Each corner of a warehouse vehicle rests on a swivel caster, and this part joins the caster to the welded frame. Measure x from the vehicle's centreline, y from the caster's axis and z from the floor.

- Caster: top face at z = 128 mm, axis at x = 232 mm, four M8 screws from below on a 70 mm square. Its wheel trails by 36 mm and sweeps 89 mm radius.
- Frame: a wall with its outer face at x = 140 mm, a cross wall at y = 93 mm on one side, and a floor plate with its top at z = 40 mm. Between y = -45 and 45 mm the floor plate reaches x = 334 mm or further.
- The outer skin curves in to x = 319 mm at y = 93 mm on the other side.
- Above: M4 spacers at (148, ±62), (282, ±62) and (146, 0); a post held by an M6 screw from below at (302, 0).
- Load: 3.4 kN, when an uneven floor relieves the other diagonal and the payload stands off centre.
- 800 a year, for all four corners.

A plate bent once does the whole job: a table over the caster and a leg down to the floor plate. I use 7.94 mm S235, laser-cut, with a 10 mm inner bend radius, and weld it in.

The table spans 188 mm from the wall to the leg. With 3.4 kN at the caster's axis it bends with 3,400 × 92 × 96 / 188 = 160 N m, and the wheel's 36 mm of trail adds up to 62 N m. At 186 mm width the section modulus is 1,954 mm³, so the stress is 114 MPa. The plate is also thick enough to tap M8 directly.

The leg's inner face is at x = 324 mm, 3 mm outside the wheel's sweep. The table is full width as far as x = 292 mm, then tapers to a 90 mm leg, which stays inside the curved skin and keeps its foot on the floor plate. The shape is symmetrical about y = 0, so one piece fits every corner.

CAD program (OpenSCAD, mm):

```openscad
// Caster bracket. Bridges from the web to a leg on the base plate. y = 0 is the caster's axis.

$fn = 96;

BASE_T = 7.94;
CLEAR_6 = 6.6;  // ISO 273 medium
WIDTH = 690;
BASE_Z = 40;
WEB_X = 140;
BULKHEAD_Y = 250;
BULKHEAD_W = 584;
CASTER_X = 232;
CASTER_Y = 343;
CASTER_H = 128;
CASTER_PITCH = 70;
CASTER_LEG_X = 324;  // the leg's inner face
CASTER_LEG_W = 90;
CASTER_BEND = 10;
BRACKET_T = BASE_T;
BRACKET_TOP = CASTER_H + BRACKET_T;
SHELF_POSTS = [for (x = [148, 282], y = [-62, 62]) [x, y]];
STRAP_POST_X = 146;
DECK_POST_X = 302;

half = CASTER_Y - BULKHEAD_Y;
taper_x = BULKHEAD_W / 2;
neck_x = CASTER_LEG_X - CASTER_BEND - 4;
eps = 0.01;

function corners(x, y) = [for (j = [-1, 1], i = [-1, 1]) [i * x, j * y]];

// Rectangle between two opposite corners, with its upper right corner rounded.
module rounded(low, high, r) {
    size = high - low;
    hull() {
        translate(low) square([size.x - r, size.y]);
        translate(low) square([size.x, size.y - r]);
        translate(high - [r, r]) circle(r);
    }
}

// Section of the bent strip; CASTER_BEND is the inner radius of the bend.
module strip() {
    difference() {
        rounded([WEB_X, BASE_Z], [CASTER_LEG_X + BRACKET_T, BRACKET_TOP], CASTER_BEND + BRACKET_T);
        rounded([WEB_X - 1, BASE_Z - 1], [CASTER_LEG_X, CASTER_H], CASTER_BEND);
    }
}

module outline() {
    side = [[WEB_X, half], [taper_x, half], [neck_x, CASTER_LEG_W / 2], [WIDTH / 2, CASTER_LEG_W / 2]];
    polygon([
        for (p = side) [p.x, -p.y],
        for (i = [len(side) - 1 : -1 : 0]) side[i]
    ]);
}

// Holes through the top plate at each point.
module holes(points, d) {
    for (p = points)
        translate([p.x, p.y, CASTER_H - eps])
            cylinder(d = d, h = BRACKET_T + 2 * eps);
}

difference() {
    intersection() {
        rotate([90, 0, 0])
            linear_extrude(2 * half, center = true)
                strip();
        linear_extrude(BRACKET_TOP + 1)
            outline();
    }
    translate([CASTER_X, 0, 0])
        holes(corners(CASTER_PITCH / 2, CASTER_PITCH / 2), 8);
    holes(concat(SHELF_POSTS, [[STRAP_POST_X, 0]]), 4);
    holes([[DECK_POST_X, 0]], CLEAR_6);
}
```
